- Job: close the bottom of a valve's stem-seal box, so that the rubber seal can't sink into the stem's thread below it.
- The box is a counterbore 15.2 mm across and 3.8 mm deep. An M14 thread opens in its floor.
- An 11 mm stem turns and slides 3.75 mm through the washer.
- The rubber seal needs 2.8 mm of the depth. It stands on the washer with a foot 10.6 to 12.2 mm across.
- Fully open, the stem's threaded foot stops 0.3 mm below the box's floor.
- It lies in water and silicone grease. 200,000 a year.

What is left under the seal is 1 mm, and that is the thickness. Acetal slides well on the stem, takes up little water and can be injection moulded at this volume.

The bore is 11.3 mm and the rim 14.9 mm, each with 0.3 mm of play on diameter, so the washer neither grips the stem nor jams in the box. Both faces are plain and it goes in either way up.

A gate leaves a small stub on the rim, which could foul the box's wall. The rim therefore has a flat 0.5 mm deep, where the gate sits. The flat is still 6.95 mm from the centre, well outside the seal's foot at 6.1 mm, so the rubber bears all round.

The part in CadQuery (millimetres):

```python
"""Backing washer."""

import cadquery as cq

PLAY = 0.3  # on diameter, where a piece only passes through another
BACKING_GATE_FLAT = 0.5
BOX_D = 15.2
BACKING_T = 1
LAND_D = 11
outside = BOX_D - PLAY
bore = LAND_D + PLAY
thickness = BACKING_T
gate_flat = BACKING_GATE_FLAT

washer = cq.Workplane("XY").circle(outside / 2).circle(bore / 2).extrude(thickness)
if gate_flat:
    washer = washer.cut(
        cq.Workplane("XY")
        .box(outside, 2 * outside, thickness, centered=(False, True, False))
        .translate((outside / 2 - gate_flat, 0, 0))
    )

result = washer
```
